The sprayer of a tracked machine rides on a parallelogram, and on each side this link forms the upper bar. Its two pivots are 190 mm apart, to match the lower arms. Each is a 16 mm sleeve carrying a flanged plastic bush, 18 mm outside, with a 24 mm flange 1 mm thick. The link swings from 12° below level to 36° above, between a frame post and the sprayer's side cheek, whose facing surfaces are 13 mm apart. With the tank full, a jolt pulls each link with about 1.7 kN, or 3.3 kN if one side takes it all. Spray and mud reach the pivots. 200 a year.

This is a bar in tension with two bushes in it, so a flat plate is enough. At 6 mm thick it leaves 3.5 mm on each side in the 13 mm gap, which takes the bush flange and a little sideways stray.

The ends are rounded at 16 mm radius, so the bar is 32 mm wide and carries the whole 24 mm flange. Beside an 18 mm bush hole there remain 14 × 6 = 84 mm² of steel. With all 3.3 kN on one link that is 39 MPa. If the sprayer is pushed against a post, the bar is compressed instead; it would buckle only at about 33 kN.

S235 is laser-cut. The two holes are then reamed, because the pressed bushes take their running bore from them, and their distance keeps the sprayer upright through the lift.

The part in FreeCAD (millimetres):

```python
"""Top link."""

import math
import FreeCAD as App
import Part
from FreeCAD import Vector

PLATE = 6  # frame, levers and links
PIVOT_BUSH = 18
LINK_L = 190
X = Vector(1, 0, 0)


def polar(r, degrees):
    return r * math.cos(math.radians(degrees)), r * math.sin(math.radians(degrees))


def lever(ends, radii, bores):
    """A flat lever in the y-z plane, PLATE thick from x = 0, drawn round its eyes."""
    a, b = [Vector(0, *p) for p in ends]
    ra, rb = radii
    way = math.degrees(math.atan2(b.z - a.z, b.y - a.y))
    lean = math.degrees(math.acos((ra - rb) / (b - a).Length))
    a1, a2, a3 = [a + Vector(0, *polar(ra, way + t)) for t in (lean, 180, -lean)]
    b1, b2, b3 = [b + Vector(0, *polar(rb, way + t)) for t in (-lean, 0, lean)]
    outline = Part.Wire([
        Part.LineSegment(a3, b1).toShape(),
        Part.Arc(b1, b2, b3).toShape(),
        Part.LineSegment(b3, a1).toShape(),
        Part.Arc(a1, a2, a3).toShape(),
    ])
    body = Part.Face(outline).extrude(X * PLATE)
    for centre, d in zip((a, b), bores):
        body = body.cut(Part.makeCylinder(d / 2, PLATE, centre, X))
    return body


long = LINK_L
radii = (16, 16)
bores = (PIVOT_BUSH, PIVOT_BUSH)

result = lever([(0, 0), (long, 0)], radii, bores)
Part.show(result)
```
